- One side of a 94 kg spraying drone's landing gear: two legs and the runner between them.
- It lies in a plane that leans 11° inward at the top. Datum: runner axis at its feet, below the frame's middle; x aft, y up in that plane.
- Frame brackets clamp the legs, each with a 5 mm screw along the frame, at (−330, 451) and (255, 593). They are shaped for a 25 mm round.
- Two crossbars to the other side are held at (−347, 247) and (343, 247) by 4 mm screws.
- Rubber feet of 32 mm diameter sit at x −272 and 310. Between them the ground may be uneven.
- Rubber plugs for a 21 mm bore close the upper ends of both legs.
- Load: the whole weight on this side alone, about 460 N on each foot.
- Mud, fertiliser, washing.
- Needed: 60,000 a year.

All the clamps are made for a 25 mm round, so the whole side is one bent tube with no joints near the ground. It is 6061 with a 2 mm wall.

The rear leg is loaded most at its frame screw. The foot stands 55 mm behind that screw and, because of the lean, 113 mm to its side. With 460 N on the foot, the leg bends with 58 N m there, which gives about 85 MPa beside the hole even if the crossbar takes nothing.

Every bend has a 55 mm radius, 2.2 times the diameter. In the hard temper that risks cracking, so the tube is bent on a mandrel in the softer T4 temper, drilled, then aged to T6 and anodised.

The runner rises 79 mm between the feet, so the machine stands on its rubber feet and not on a stone in the middle. All four holes are 5.5 mm, so one drill does them.

CAD program (build123d, mm):

```python
"""Skid."""

import math
from build123d import *

CLEAR = {3: 3.4, 4: 4.5, 5: 5.5, 6: 6.6}
FRAME_Z, FRAME_PITCH = 525, 5  # the frame's middle above the ground; tilt of both cross beams, front edge up
BEAM_X, BEAM_Z = 285, 95  # cross beams from the middle of the frame
CROSS_W = 50
SKID_D = 25
SKID_WALL = 2
SKID_R = 55
SPLAY = 11
SHOE_D = 32
SKID_CORNERS = [(-338, 0), (-232, 0), (-130, 79), (172, 79), (270, 0), (372, 0), (394, 96)]  # in the skid's plane
LEG_TOP, FRONT_KNEE, REAR_KNEE = 30, -314, -70  # along the cross beams' faces
BAR_Z = 258
CUT = Mode.SUBTRACT


def cos(angle):
    return math.cos(math.radians(angle))


def point(place, *xyz):
    return (place * Pos(*xyz)).position


def facing(at, z, x=None):
    return Plane(at, x_dir=x, z_dir=z).location


FRAME = Pos(0, 0, FRAME_Z) * Rot(0, FRAME_PITCH, 0)
FRONT, REAR = FRAME * Pos(-BEAM_X, 0, -BEAM_Z), FRAME * Pos(BEAM_X, 0, BEAM_Z)


def on_skid(beam, z):
    """Where a leg that lies on the front face of that beam passes height z, in the skid's plane."""
    at = point(beam, -(CROSS_W + SKID_D) / 2, 0, z)
    return Vector(at.X, (at.Z - SHOE_D / 2) / cos(SPLAY))


def across_leg(top, low, height):
    """A place on the leg between two corners: Y up the leg, Z forward."""
    up = (top - low).normalized()
    return facing(low + up * ((height - low.Y) / up.Y), (-up.Y, up.X, 0), (0, 0, 1))


SKID_PATH = [on_skid(FRONT, LEG_TOP), on_skid(FRONT, FRONT_KNEE), *map(Vector, SKID_CORNERS), on_skid(REAR, REAR_KNEE), on_skid(REAR, LEG_TOP)]
LEG_HOLES = [across_leg(*SKID_PATH[:2], on_skid(FRONT, 0).Y), across_leg(SKID_PATH[-1], SKID_PATH[-2], on_skid(REAR, 0).Y)]
TEE_HOLES = [across_leg(top, low, (BAR_Z - SHOE_D / 2) / cos(SPLAY)) for top, low in (SKID_PATH[:2], (SKID_PATH[-2], SKID_PATH[-3]))]


def bent_tube(corners, radius, d, wall):
    with BuildPart() as tube:
        with BuildLine() as path:
            FilletPolyline(*corners, radius=radius)
        with BuildSketch(Plane(corners[0], z_dir=corners[1] - corners[0])):
            Circle(d / 2)
            Circle(d / 2 - wall, mode=CUT)
        sweep(path=path.wire())
    return tube.part


with BuildPart() as skid:
    add(bent_tube(SKID_PATH, SKID_R, SKID_D, SKID_WALL))
    with Locations(LEG_HOLES + TEE_HOLES):
        Cylinder(CLEAR[5] / 2, SKID_D + 2, mode=CUT)

result = skid.part
```
